This fitting anchors the swing bolt that clamps a vacuum oven's door, and takes its forward pull of 2 kN when the knob is turned hard. It sits on the case's flat front, where two M5 threads lie 6.5 mm left and right of its centre, and the case's edge is 16 mm to the right of that centre. An upright 7.92 mm pin, 23 mm in front of the case and with room for 26.5 mm of height under its head, carries the bolt's eye, which is 18 mm high and 18 mm square in plan and swings from straight ahead to 128° right; 400 a year, used daily indoors.

A rectangular tube with one narrow wall cut off has the shape needed: a web to screw down and two flanges to hold the pin. Stock channels this small have flanges too short to reach the pin. So the part is a 31 mm length sawn from S355 tube, 38.1 x 25.4 mm and 3.2 mm thick, with one 25.4 mm wall milled away to leave it 34.9 mm deep, then drilled, reamed and zinc plated. The 19 mm between the flanges leaves the eye 0.5 mm on each side. The length ends 0.5 mm short of the case's edge.

The eye's corners swing at 12.7 mm radius and so come to 10.3 mm from the case. Cap screw heads 5 mm high on the web end at 8.2 mm, which clears them.

The web bends most. Each flange pulls with 1 kN at 11.1 mm from the screw line, where the two holes leave 20 mm of the width: 11,100 / (20 x 3.175² / 6) = 330 MPa. The screw heads support the web and lower this, but S235 would have no margin. A proof load should confirm it.

CAD program (build123d, mm):

```python
"""Clevis, lying on its web: Z points forward from the case, Y up and X to the right."""

from build123d import *

M5_CLEAR = 5.5
PIN_HOLE = 8
CLEVIS_W, CLEVIS_H, CLEVIS_L, CLEVIS_T, CLEVIS_PIN = 31, 25.4, 34.925, 3.175, 23
CLEVIS_SCREWS = (-6.5, 6.5)
UP = (Align.CENTER, Align.CENTER, Align.MIN)
CUT = Mode.SUBTRACT

with BuildPart() as clevis:
    Box(CLEVIS_W, CLEVIS_H, CLEVIS_L, align=UP)
    with Locations((0, 0, CLEVIS_T)):
        Box(CLEVIS_W, CLEVIS_H - 2 * CLEVIS_T, CLEVIS_L, align=UP, mode=CUT)
    with Locations([(x, 0) for x in CLEVIS_SCREWS]):
        Hole(M5_CLEAR / 2)
    with Locations(Location((0, 0, CLEVIS_PIN), (90, 0, 0))):
        Hole(PIN_HOLE / 2)

result = clevis.part
```
